- Joins a robot's elbow to its forearm drive.
- Datum: elbow axis (x = y = 0), z along it; mm. The forearm's axis runs along x at y = 165.
- Its lug and web turn in a slot between z = −35 and +65 in the upper arm's round end, radius 106; the upper body passes outside that end.
- An Ø8 pin through the arm sets the elbow's zero; it enters the lug's +z face at (−84, 0).
- Elbow reducer, entering from −z: pilot Ø133, seat z = +2, flange Ø159, sixteen M6 of class 12.9 on Ø147, locating pin with an Ø4 shank at (0, 73.5). Its old grease leaves toward −x at z = +9, through the lug to an M10 plug. Other side: bearing Ø65 × 7, outer face z = +62.
- Forearm drive: face x = 405, pilot Ø121, ten M5 on Ø132.
- Five leads up to Ø9 enter through the bearing and rise into the upper part. Three end at a plug block, 62 × 50, on two M4 48 apart, which must be reachable from above, behind the elbow.
- Customer's equipment on top: 12 kg.
- Loads: 1,020 N m peak at the elbow; about 220 N m at rest on the drive's face.
- Dust, spray. 200 a year.

Two bores at right angles, 165 mm apart, with a cable way between them: that is a cored casting. It is sand-cast in A356-T6 with 6 mm walls, and its seats are machined.

The lug runs from z = −32 to +62, 3 mm clear of the slot on each side. The holes for the reducer's screws are tapped 18 mm deep, three diameters. At 16 kN each they hold 16 × 16,000 × 0.12 × 0.0735 = 2,260 N m by friction, twice the peak.

A 58 mm wide web ties the lug to the upper body. At the front the wall thickens to a solid ring, 22 mm deep, because the forearm hangs on that face alone.

Behind x = −82 the body is cut away above y = 146. This opens the plug block to a hand and a screwdriver; a separate cap closes it. Three Ø30 bosses on top have M8 threads, 14 mm deep, for the equipment.

The model, in CadQuery:

```python
"""Elbow housing."""

import math
import cadquery as cq

FOREARM_OFFSET = 165
DRAFT = 1  # on castings and mouldings


def polar(r, degrees, centre=(0, 0)):
    return (centre[0] + r * math.cos(math.radians(degrees)), centre[1] + r * math.sin(math.radians(degrees)))


def block(x0, x1, y0, y1, z0, z1):
    return cq.Workplane().box(x1 - x0, y1 - y0, z1 - z0, centered=False).translate((x0, y0, z0))


def drafted(sketch, height, edge):
    """The sketch raised or sunk from the parting, shrinking by the draft; its far rim is rounded by edge."""
    solid = cq.Workplane().placeSketch(sketch).extrude(abs(height), taper=DRAFT).faces(">Z").edges().fillet(edge)
    return solid if height > 0 else solid.mirror("XY")


def bolt_circle(d, count, start=0, centre=(0, 0)):
    return [polar(d / 2, start + 360 * k / count, centre) for k in range(count)]


def both_sides(points):
    return [(x, s * y) for x, y in points for s in (1, -1)]


def even(rows, count):
    """Rows at even steps, on curves that pass through the given ones and never overshoot them."""
    steps = [math.hypot(b[0] - a[0], max(abs(v - u) for u, v in zip(a[1:], b[1:]))) for a, b in zip(rows, rows[1:])]
    rates = [[(v - u) / h for u, v in zip(a, b)] for a, b, h in zip(rows, rows[1:], steps)]
    slopes = [rates[0], *([2 * p * q / (p + q) if p * q > 0 else 0 for p, q in zip(a, b)] for a, b in zip(rates, rates[1:])), rates[-1]]
    out = []
    for i in range(count):
        s, k = i * sum(steps) / (count - 1), 0
        while k < len(steps) - 1 and s > steps[k]:
            s, k = s - steps[k], k + 1
        t, h = s / steps[k], steps[k]
        out.append([(1 + 2 * t) * (1 - t) ** 2 * a + t * (1 - t) ** 2 * h * p + t * t * (3 - 2 * t) * b + t * t * (t - 1) * h * q
                    for a, b, p, q in zip(rows[k], rows[k + 1], slopes[k], slopes[k + 1])])
    return out


def smooth(fine, ways, spans):
    """A spline through evenly spaced points of a fine polyline, with its two end directions."""
    run = [0]
    for a, b in zip(fine, fine[1:]):
        run.append(run[-1] + (b - a).Length)
    points = [fine[0]]
    for k in range(1, spans):
        s = run[-1] * k / spans
        i = max(j for j, length in enumerate(run) if length <= s)
        points.append(fine[i] + (fine[i + 1] - fine[i]) * ((s - run[i]) / (run[i + 1] - run[i])))
    points.append(fine[-1])
    tangents = [cq.Vector(*w).normalized() * (run[-1] / spans) for w in ways]
    return cq.Edge.makeSpline(points, tangents=tangents, parameters=[float(k) for k in range(spans + 1)], scale=False)


def full(t, n):
    """A point of a superellipse's upper half: n is 2 for an ellipse, 6 for nearly square."""
    return math.copysign(abs(math.cos(t)) ** (2 / n), math.cos(t)), abs(math.sin(t)) ** (2 / n) if 1e-9 < t < math.pi - 1e-9 else 0


TURNS = [k * math.pi / 300 for k in range(301)]
LEAN = math.tan(math.radians(DRAFT))
PITCH = {3: 0.5, 4: 0.7, 5: 0.8, 6: 1, 8: 1.25, 10: 1.5, 16: 2}
TAP_DRILL = {3: 2.5, 4: 3.3, 5: 4.2, 6: 5, 8: 6.8, 10: 8.5, 16: 14}
BOND = 0.06  # on the bore, for retaining compound
STOCK = 2.5


def tapped(body, on, at, size, depth):
    """The body with tapped holes that go in from a workplane; the tap drill goes three pitches deeper."""
    return body.copyWorkplane(on).pushPoints(at).cboreHole(TAP_DRILL[size], size, depth, depth + 3 * PITCH[size])


def tapped_from_above(body, at, y, size, depth):
    """The body with tapped holes at points (x, z) that go down from the level y."""
    above = cq.Workplane(cq.Plane(origin=(0, y, 0), xDir=(1, 0, 0), normal=(0, 1, 0)))
    return tapped(body, above, [(x, -z) for x, z in at], size, depth)


ZERO_PIN = 8
CASE_3 = bolt_circle(147, 16, 11.25)
CASE_3_DOWEL = (0, 73.5)
PIN_SHANK = (4, 6)
PIN_HOLE_DEEP = 8
ZERO_3 = 84
LUG_D, LUG_NEAR, LUG_FAR, LUG_SEAT, HOUSING_WALL = 196, -32, 62, 2, 6  # the lug that holds reducer 3, and the wall
WEB, WEB_HALF = [(290, 112), (150, -68, 60)], 29
HOUSING = [(-230, 150, 222, 50, 3), (-218, 136, 231, 61, 3.2), (-182, 122, 238, 72, 3.6), (-140, 115, 243, 78, 4), (-40, 110, 253, 82, 4), (45, 110, 256, 82, 4),
           (95, 106, 249, 80, 3.4), (160, 98, 238, 76, 2.6), (205, 94, 236, 74, 2.2), (270, 91, 239, 74, 2), (355, 88, 242, 77, 2), (410, 86, 244, 79, 2)]
LOAD_BOSSES, BOSS_D = [(378, 253), (212, 250), (-28, 277)], 30
CAP_FRONT = -82
CAP_UNDER = 146
CAP_SCREWS = both_sides([(-112, 58), (-192, 36)])
BLOCK_SCREWS = both_sides([(-150, 24)])
SEAT_4, PILOT_4, FLANGE_4 = 405, 121, bolt_circle(132, 12)  # pilot and bolts
HOUSING_BOLTS = [p for k, p in enumerate(FLANGE_4) if k % 6]
SIDE_HOLE = (376, FOREARM_OFFSET + 3)


def housing_section(x, y0, y1, half, n):
    y, high, lean = (y0 + y1) / 2, (y1 - y0) / 2, LEAN * min(n - 2, 1)
    return cq.Wire.assembleEdges([
        smooth([cq.Vector(x, y + (high - lean * half * s) * c, side * half * s) for c, s in (full(t, n) for t in TURNS)], [(0, -lean, side), (0, -lean, -side)], 12)
        for side in (1, -1)
    ])


def housing_body(wall=0):
    rows = [(x + wall * (k == 0) + wall / 2 * (k == 1), y0 + wall, y1 - wall, half - wall, n) for k, (x, y0, y1, half, n) in enumerate(HOUSING)]
    return cq.Workplane(obj=cq.Solid.makeLoft([housing_section(*row) for row in even(rows, 24)]))


def web_outline(inset=0):
    (x0, y0), (x1, y1, r) = WEB
    start, corner = (x0 - inset, y0 + inset), (x1 - inset, y1 + inset)
    return (
        cq.Sketch()
        .polygon([start, (x0 - inset, 150), (-40, 150), (-40, 0), (0, inset - LUG_D / 2 + 8), corner, start])
        .vertices(cq.NearestToPointSelector((*corner, 0)))
        .fillet(r)
    )


def housing_outer():
    r = LUG_D / 2 + 1
    lug = (
        cq.Sketch()
        .arc(polar(r, 168), (0, -r), polar(r, 12))
        .segment(polar(130, 102, polar(r, 12)))
        .segment(polar(130, 78, polar(r, 168)))
        .close()
        .assemble()
    )
    web = drafted(web_outline(), WEB_HALF, 12).union(drafted(web_outline(), -WEB_HALF, 12))
    housing = housing_body().union(web).union(drafted(lug, LUG_NEAR, 2).union(drafted(lug, LUG_FAR, 6)))
    for x, top in LOAD_BOSSES:
        housing = housing.union(cq.Workplane("XZ", origin=(x, top, 0)).circle(BOSS_D / 2).extrude(top - 225))
    return housing.cut(block(-270, CAP_FRONT, CAP_UNDER, 290, -110, 110))


def housing_room():
    web = cq.Workplane("XY", origin=(0, 0, 8 - WEB_HALF)).placeSketch(web_outline(8)).extrude(2 * (WEB_HALF - 8))
    room = (
        housing_body(HOUSING_WALL)
        .union(web.cut(block(-100, LUG_D / 2, -120, 200, -50, 50)))
        .cut(block(SEAT_4 - 22, 450, 0, 300, -100, 100))
        .cut(cq.Workplane("XY", origin=(*SIDE_HOLE, -90)).circle(9).extrude(26))
    )
    for x, top in LOAD_BOSSES:
        room = room.cut(cq.Workplane("XZ", origin=(x, 300, 0)).circle(BOSS_D / 2).extrude(300 - (top - 26)))
    return room.cut(cq.Workplane("XZ", origin=(0, CAP_UNDER, 0)).pushPoints(CAP_SCREWS + BLOCK_SCREWS).circle(6).extrude(CAP_UNDER - 100))


def lug_bore():
    """The room, seats and bores on the axis of reducer 3, from corners (radius, z)."""
    bearing = (65 + BOND) / 2
    return (
        cq.Workplane("XZ")
        .polyline([
            (0, -62), (82, -62), (82, LUG_SEAT - STOCK),
            (161 / 2, LUG_SEAT - STOCK), (161 / 2, LUG_SEAT),  # seat of reducer 3
            (133 / 2 + 0.5, LUG_SEAT), (133 / 2, LUG_SEAT + 0.5), (133 / 2, 33),  # pilot of reducer 3
            (70, 33), (70, 50),
            (30, 50), (30, LUG_FAR - 7),  # shoulder behind the bearing
            (bearing, LUG_FAR - 7), (bearing, LUG_FAR - 0.5), (bearing + 0.5, LUG_FAR),  # seat of the elbow bearing
            (27, LUG_FAR), (27, 92), (0, 92),
        ])
        .close()
        .revolve(360, (0, 0, 0), (0, 1, 0))
    )


def front_bore():
    """The front face and the pilot of drive 4, from corners (x, radius)."""
    return (
        cq.Workplane("XY", origin=(0, FOREARM_OFFSET, 0))
        .polyline([
            (SEAT_4 - 30, 0), (SEAT_4 - 30, (PILOT_4 - 5) / 2), (SEAT_4 - 23, (PILOT_4 - 5) / 2),
            (SEAT_4 - 23, PILOT_4 / 2), (SEAT_4 - 1, PILOT_4 / 2), (SEAT_4, PILOT_4 / 2 + 1),  # pilot of drive 4
            (SEAT_4, 85), (SEAT_4 + 10, 85), (SEAT_4 + 10, 0),  # front face
        ])
        .close()
        .revolve(360, (0, 0, 0), (1, 0, 0))
    )


def make_elbow_housing():
    housing = (
        housing_outer()
        .cut(housing_room())
        .cut(lug_bore())
        .cut(block(-26, 26, 40, 160, 33, 51).edges("|Z").fillet(8))
        .cut(front_bore())
    )

    # reducer 3 and the zero pin
    seat_3 = cq.Workplane(cq.Plane(origin=(0, 0, LUG_SEAT), xDir=(-1, 0, 0), normal=(0, 0, -1)))
    housing = tapped(housing, seat_3, CASE_3, 6, 18)
    housing = housing.copyWorkplane(seat_3).pushPoints([CASE_3_DOWEL]).hole(PIN_SHANK[0], PIN_HOLE_DEEP)
    housing = housing.copyWorkplane(cq.Workplane("XY", origin=(0, 0, LUG_FAR))).pushPoints([(-ZERO_3, 0)]).hole(ZERO_PIN, 10)

    # drive 4 and the side hole
    housing = tapped(housing, cq.Workplane("YZ", origin=(SEAT_4, FOREARM_OFFSET, 0)), HOUSING_BOLTS, 5, 15.5)
    side = cq.Workplane(cq.Plane(origin=(*SIDE_HOLE, -79), xDir=(1, 0, 0), normal=(0, 0, -1)))
    housing = tapped(housing, side, [(0, 0)], 4, 8)

    # load bosses, cap and block
    for x, top in LOAD_BOSSES:
        housing = tapped_from_above(housing, [(x, 0)], top, 8, 14)
    housing = tapped_from_above(housing, CAP_SCREWS, CAP_UNDER, 4, 8.5)
    housing = tapped_from_above(housing, BLOCK_SCREWS, CAP_UNDER, 4, 10)

    # a way for old grease, from the port in the reducer's case to a plug
    outside, pilot = LUG_D / 2 + 1, 64
    drain = cq.Workplane(cq.Plane(origin=(-outside, 0, 9), xDir=(0, -1, 0), normal=(-1, 0, 0)))
    return housing.copyWorkplane(drain).pushPoints([(0, 0)]).cboreHole(TAP_DRILL[10], 10, 14, outside - pilot + 1)


result = make_elbow_housing()
```
